Design the conductor that links the first phase of a breaker to the soft starter below it, in a 380 V cabinet. It carries 60 A for hours, 180 A for 20 s, and a fault peak of 17 kA.

Datum: the axis of the starter's joint, seen from the front.

- **Starter end:** a flat copper tab, 20 mm wide, bolted M6. It must lie in front of your part, so that the starter lifts off forward. No spanner reaches behind.
- **Breaker end:** a pad with an M6 thread, 89 mm up and 20 mm to the right. Its face lies 55 mm further back than the rear face of the tab. The pad's pocket is 18 mm wide and ends 8 mm above the thread.
- **Fuse lead:** a ring for an M4 screw, put on from the front, 20 mm below the breaker's screw.

The next phase lies 45 mm to the right at the starter and 25 mm at the breaker. Keep 10 mm between them, and at most 2.5 A/mm² at 60 A. 600 a year.

The conductor has to move 20 mm sideways and 52 mm back, plus its own 3 mm. Copper flat is hard to bend on edge, so I laser cut the sideways step into the outline, from 3 mm ETP copper sheet. Two bends on the brake make the step to the rear. Tin plating keeps the contact faces from oxidising.

At 25 mm pitch, a 10 mm gap allows a width of 15 mm, which also enters the 18 mm pocket. The holes set the current density:

- Breaker, 6.6 mm hole: 8.4 x 3 = 25 mm², 2.4 A/mm².
- Starter, 8.7 mm hole for a clinch nut: at 15 mm wide only 19 mm² would remain, or 3.2 A/mm². I widen this end to 18 mm, which leaves 28 mm².
- Fuse lead, 5.4 mm hole for an M4 clinch nut: 29 mm².

The clinch nuts let both bolts be worked from the front. In a fault the phases push each other sideways, across the bar's 15 mm width, where it is stiffest.

The model, in CadQuery:

```python
"""Line bar L1."""

import math
import cadquery as cq

POLE = 45
BREAKER_Z = 822
BREAKER_POLE = 25
BREAKER_PAD_Y = 58
BREAKER_PAD_H = 25
BAR_T = 3
LINE_BAR_W = 15
LINE_PALM_W = 18
BAR_END = 10
LINE_STEP_Z, LINE_JOG = 695, (705, 735)  # the step to the rear; the side step from 45 to 25 pitch
LINE_TAP_Z = 744
STARTER_Z = 525
SINK_TOP = 50
MODULE_H = 30
TAB_H = SINK_TOP + MODULE_H  # underside of the tabs
BAR_H = TAB_H - BAR_T  # the bars lie behind the tabs, so that the starter lifts off them
LINE_BOLT_Y = 150
LINE_JOINT_Z = STARTER_Z + LINE_BOLT_Y
CLEAR = {2.5: 2.9, 3: 3.4, 4: 4.5, 5: 5.5, 6: 6.6, 8: 9}
CLINCH = {4: (5.4, 7.9, 2), 5: (6.4, 8.7, 2), 6: (8.7, 11, 4)}  # shank, body, high


def line_bar_body(phase):
    """From the starter's line tab up to the breaker's pad, which lies further back. Origin: on the axis of the starter's joint, at the bar's rear face; y points up and z to the front."""
    step, end, low, high = (z - LINE_JOINT_Z for z in (LINE_STEP_Z, BREAKER_Z - BREAKER_PAD_Y + LINE_BAR_W / 2, *LINE_JOG))
    shift, half, drop = phase * (BREAKER_POLE - POLE), LINE_BAR_W / 2, BREAKER_PAD_H - BAR_H
    mitre, palm = half * math.tan(math.atan2(shift, high - low) / 2), LINE_PALM_W / 2

    # the bent sheet, seen from the side
    sheet = (
        cq.Workplane("YZ")
        .workplane(offset=-POLE)
        .polyline([
            (-BAR_END, 0), (step, 0), (step, drop), (end, drop),
            (end, drop + BAR_T), (step + BAR_T, drop + BAR_T), (step + BAR_T, BAR_T), (-BAR_END, BAR_T),
        ])
        .close()
        .extrude(2 * POLE)
    )
    # outside and inside of each bend
    for y, z, radius in (
        (step + BAR_T, BAR_T, 2 * BAR_T),
        (step, 0, BAR_T),
        (step, drop, 2 * BAR_T),
        (step + BAR_T, drop + BAR_T, BAR_T),
    ):
        sheet = sheet.edges(cq.selectors.NearestToPointSelector((0, y, z))).fillet(radius)

    # the outline, seen from the front
    outline = (
        cq.Workplane("XY")
        .workplane(offset=-TAB_H)
        .polyline([
            (palm, -BAR_END), (palm, BAR_END), (half, BAR_END + BAR_T), (half, low - mitre), (shift + half, high - mitre), (shift + half, end),
            (shift - half, end), (shift - half, high + mitre), (-half, low + mitre), (-half, BAR_END + BAR_T), (-palm, BAR_END), (-palm, -BAR_END),
        ])
        .close()
        .extrude(2 * TAB_H)
    )
    return sheet.intersect(outline)


phase = -1

shift = phase * (BREAKER_POLE - POLE)
result = (
    line_bar_body(phase)
    .copyWorkplane(cq.Workplane("XY", origin=(0, 0, BAR_T)))
    .pushPoints([(0, 0)])
    .hole(CLINCH[6][0])  # a clinch nut for the joint
    .pushPoints([(shift, BREAKER_Z - BREAKER_PAD_Y - LINE_JOINT_Z)])
    .hole(CLEAR[6])
    .pushPoints([(shift, LINE_TAP_Z - LINE_JOINT_Z)])
    .hole(CLINCH[4][0])  # a clinch nut for the fuse's lead
)
```
